- **Purpose:** hold the high-voltage feedthrough of an ion pump in the side of its neck, leak-tight, and take a screwed guard cap.
- **Datum:** the neck's vertical axis and the underside of the inlet flange above it. The port is horizontal, 16 mm below the flange.
- **Neck:** 304L, 108 mm outside, 102 mm inside, with a 16.5 mm hole.
- **Feedthrough:** goes in from outside. Its steel tube is 12.6 mm across with a 0.5 mm wall and ends 47 mm from the axis. A shoulder 13.6 mm across and 3 mm thick starts at 63 mm.
- **Guard cap:** M15 x 1 threaded spigot, 8 mm long, seating 76 mm from the axis.
- **Flange bolts:** the nearest two stand 65.15 mm from the axis, 11.25° to each side of the port. Nuts, 15 mm over corners, reach 8.4 mm below the flange and must turn. Bolt ends reach 9.9 mm.
- **Joints:** made from the vacuum side.
- **Bake:** 300 °C.
- **Number:** 300 a year.

The two nuts beside the port decide its outside. Their corners pass 9.2 mm from its axis, so the body is 18 mm across and clears them by 0.2 mm. A 20 mm body would foul them. Further out, a collar 20 mm across and 8 mm long leaves 2.5 mm of metal round the cap's thread. It clears the nuts by only about 0.1 mm, so this must be tried on the first pump.

The part is turned in one piece from 304L, to weld to the neck and to the feedthrough. A 16.4 mm spigot passes through the neck's wall and stands up to 2 mm inside it, where it is welded. The shoulder behind it sets the depth.

The inner end is a lip 2 mm long and 0.8 mm thick. It melts evenly with the feedthrough's 0.5 mm tube, where a thick edge would draw the heat away.

From outside, the M15 x 1 thread is 10 mm deep. A plain 14 mm bore continues to 13 mm, where the feedthrough's shoulder seats. Beyond it the bore is 12.7 mm.

The model, in OpenSCAD:

```openscad
// Port. Stands on the neck by its shoulder; spigot and lip are both welded on the vacuum side.
// z = 0 is the outer end, where the guard cap seats, 76 mm from the neck's axis; +z points away from the neck.

$fn = 96;

EDGE_BREAK = 0.3;
WELD_FIT = 0.1;
NECK_D = 108;
PORT_D = 18;
PORT_SPIGOT = 16.5;
PORT_X = 47;
COLLAR_D = 20;
COLLAR_L = 8;
GUARD_X = 76;
PORT_L = GUARD_X - PORT_X;
PORT_SHOULDER = GUARD_X - NECK_D / 2;
LIP_D = 14.3;
LIP_L = 2;
PORT_BORE = 12.7;
SEAT_DEPTH = 13;
SOCKET_M = 15;
SOCKET_PITCH = 1;
SOCKET_DEPTH = 10;
eps = 0.01;

// Cylinder from z = 0 down
module below(d, l) {
    translate([0, 0, -l]) cylinder(d = d, h = l);
}

// Bore from above z = 0 down to depth
module bore(d, depth) {
    translate([0, 0, -depth]) cylinder(d = d, h = depth + eps);
}

module collar() {
    hull() {
        below(COLLAR_D - 2 * EDGE_BREAK, COLLAR_L);
        translate([0, 0, -EDGE_BREAK])
            below(COLLAR_D, COLLAR_L - 2 * EDGE_BREAK);
    }
}

difference() {
    union() {
        collar();
        below(PORT_D, PORT_SHOULDER);
        below(PORT_SPIGOT - WELD_FIT, PORT_L - LIP_L);
        below(LIP_D, PORT_L);
    }
    bore(PORT_BORE, PORT_L + eps);
    bore(SOCKET_M - SOCKET_PITCH, SEAT_DEPTH);
    bore(SOCKET_M, SOCKET_DEPTH);
}
```
